The flat engine deck of a toy car has a bare edge. Design the trim that runs round it, from one body shell round the tail to the other. Datum: front end of the slots in the shells, at their lower edge, on the centre plane; x to the tail, z up, in mm.

- Shell slots: 17.1 high, open to the tail, front corners of radius 6. The shells' flanks are 32.2 from the centre plane there up to about z = 11, and roll in above that, to about 30 at the slots' upper edge.
- Deck: 1.5 thick, underside at z = 8.3. Its edge is 30 from the centre plane at x = 27 to 52, 28.5 at x = 65 and 20 at x = 76, and closes at x = 83.
- Deck's tail: a 3.14 hole along x at z = 4.9, mouth at x = 81, 3.2 deep.
- Rear cowl: goes on afterwards from behind. A slot in it, 14 wide, ends at x = 82, just below z = 0.

It carries only handling loads, indoors. Quantity: 60,000 a year.

The trim has to reach both shells and pass round the tail, so I make it one U that slides on from behind. It is moulded in ABS and drawn along its arms. The core fills the U, and the band tapers from 16.9 mm high at the front to about 15.4 mm at the tail, so no slide is needed. The arms are solid: with their outside 34.7 mm from the centre plane they would be up to 4.2 mm thick, against 1.9 mm at the tail, and likely to show sinks there. So I keep their outside 1.4 mm further in, fading out toward the tail. That leaves 2.9 mm at most, which is within the usual range for ABS, and the wall thins gradually to the tail.

The arms enter the shell slots with 0.2 mm in front, and with 0.1 mm above and below, which the taper opens to 0.4 mm at the slots' open ends. Their first 7 mm or so are bevelled inward, so that they run into the flanks without a step, except at the upper front corners: there the flanks roll in, and the arms stand up to about 1.5 mm proud.

A 3 mm peg at the tail enters the deck's hole with 0.14 mm of play. A tab 8 mm wide hangs below it, just ahead of the end of the cowl's slot, so the fitted cowl stops the rail from sliding off. That saves a screw. A shallow groove runs round the outside.

The model, in FreeCAD:

```python
"""Deck rail. Built with X to the tail and Z up, the brief's datum lying at (55.3, 0, 31.3).
At the end it is turned with Z to the tail and X down, the way that it leaves its mould; the datum is then at (-31.3, 0, 55.3)."""

import math
import FreeCAD as App
import Part
from FreeCAD import Vector

GAP = 0.2  # seam between two panels
LEAD = 0.3  # lead-in chamfer of a peg or a socket


def rise(run, angle):
    return run * math.tan(math.radians(angle))


FORK_FRONT = 55.3
FORK_LOW = 31.3
FORK_HIGH = 48.4
PEG = 3
RAIL_PLAN = [(50, 35.1), (72, 34.7), (92, 34.3), (107, 33.8), (120, 31.4), (132.8, 21.8), (138.6, 10.5), (140.3, 0)]
# The outside between the bevelled edges: it lies up to 1.4 further in, so that the arms are at most 2.9 thick and don't sink
RAIL_FACE = [(50, 33.7), (72, 33.3), (92, 32.9), (107, 32.5), (120, 31), (132.8, 21.8), (138.6, 10.5), (140.3, 0)]
CHANNEL_PLAN = [(50, 30.7), (72, 30.5), (92, 30.3), (107, 30.1), (120, 28.7), (131.5, 20.4), (136.8, 10), (138.4, 0)]
RAIL_BAND, RAIL_CHAMFER, RAIL_LIP, RAIL_FOOT, RAIL_NOSE, RAIL_GROOVE = (34.3, 44.6), 3.2, 5.1, 4.3, 68, (72, 39)
RAIL_PEG_W, RAIL_TAB, RAIL_FIT = 36.2, 137.2, 0.1
COWL_FLOOR = 31.2


def both_sides(half):
    """An outline that is the same left and right, from its half at +y."""
    return [*half, *((x, -y) for x, y in reversed(half) if y)]


def peg(x0, x1, z, d):
    """A post along X from x0 forward to x1, with a lead-in on its tip."""
    neck, axis = x1 + LEAD, Vector(1, 0, 0)
    post = Part.makeCylinder(d / 2, x0 - neck, Vector(neck, 0, z), axis)
    tip = Part.makeCone(d / 2 - LEAD, d / 2, LEAD, Vector(x1, 0, z), axis)
    return post.fuse(tip)


def plan_curve(half, z, out):
    """A smooth curve, the same left and right, through the points of a half plan, moved outward by out."""
    spots = [Vector(x, y, z) for x, y in both_sides(half)]
    knots = [0.0]
    for a, b in zip(spots, spots[1:]):
        knots.append(knots[-1] + (b - a).Length)
    curve = Part.BSplineCurve()
    curve.interpolate(Points=spots, Parameters=knots)
    edge = curve.toShape()
    moved = [s + edge.tangentAt(k).cross(Vector(0, 0, -1)) * out for s, k in zip(spots, knots)]
    curve = Part.BSplineCurve()
    curve.interpolate(Points=moved, Parameters=knots)
    return curve


def rail_ring(w, out, plan=RAIL_PLAN):
    curve = plan_curve(plan, w, out)
    return Part.Wire([curve.toShape(), Part.LineSegment(curve.EndPoint, curve.StartPoint).toShape()])


def stack(*levels):
    """A solid through the rail's plan at several (height, outward offset) levels."""
    return Part.makeLoft([rail_ring(*level) for level in levels], True, True)


def rail_room():
    low, high = RAIL_BAND
    return stack((20, -RAIL_FOOT), (low - 1.6, -RAIL_FOOT), (low + 1, 0, CHANNEL_PLAN), (high - 0.6, 0, CHANNEL_PLAN), (high + 2.4, -RAIL_LIP),
                 (60, -RAIL_LIP))


def rail_noses():
    """The bevels that run the rail's arms into the shells."""
    front = FORK_FRONT - 1
    noses = []
    for side in (-1, 1):
        corners = [(front, side * 31.6), (RAIL_NOSE + 4, side * 35.8), (RAIL_NOSE + 4, side * 60), (front, side * 60)]
        wire = Part.makePolygon([Vector(x, y, 0) for x, y in corners + corners[:1]])
        noses.append(Part.Face(wire).extrude(Vector(0, 0, 80)))
    return noses


low, high, (band_low, band_high), front = FORK_LOW + RAIL_FIT, FORK_HIGH - RAIL_FIT, RAIL_BAND, FORK_FRONT + GAP
start, level = RAIL_GROOVE
lean = rise(90, 0.52)

groove = Part.makeBox(150 - start, 80, 1.6, Vector(start, -40, level - 0.8))
groove = groove.cut(stack((level - 1, 0.3, RAIL_FACE), (level, -0.6, RAIL_FACE), (level + 1, 0.3, RAIL_FACE)))

# Side view of the rail, with its front corners rounded
corners = [(front, low), (front + 90, low + lean), (front + 90, high - lean), (front, high)]
profile = Part.makePolygon([Vector(x, -40, z) for x, z in corners + corners[:1]])
side_view = Part.Face(profile).extrude(Vector(0, 80, 0))
front_edges = [e for e in side_view.Edges if abs(e.CenterOfMass.y) < 0.01 and e.CenterOfMass.x < front + 0.01]
side_view = side_view.makeFillet(5.8, front_edges)

rail = stack((low - 0.4, -RAIL_CHAMFER - 0.4), (band_low, 0, RAIL_FACE), (band_high, 0, RAIL_FACE), (high + 0.4, -RAIL_CHAMFER - 0.4))
rail = rail.common(side_view)
rail = rail.cut(rail_room())
for nose in rail_noses():
    rail = rail.cut(nose)
rail = rail.cut(groove)
rail = rail.fuse(peg(139, 133.4, RAIL_PEG_W, PEG))
tab_low = COWL_FLOOR - 1.4
rail = rail.fuse(Part.makeBox(1.7, 8, 32.6 - tab_low, Vector(RAIL_TAB - 1.7, -4, tab_low)))  # the cowl's slot ends behind this tab
rail = rail.removeSplitter()

result = rail.rotated(Vector(0, 0, 0), Vector(0, 1, 0), -90)
Part.show(result)
```
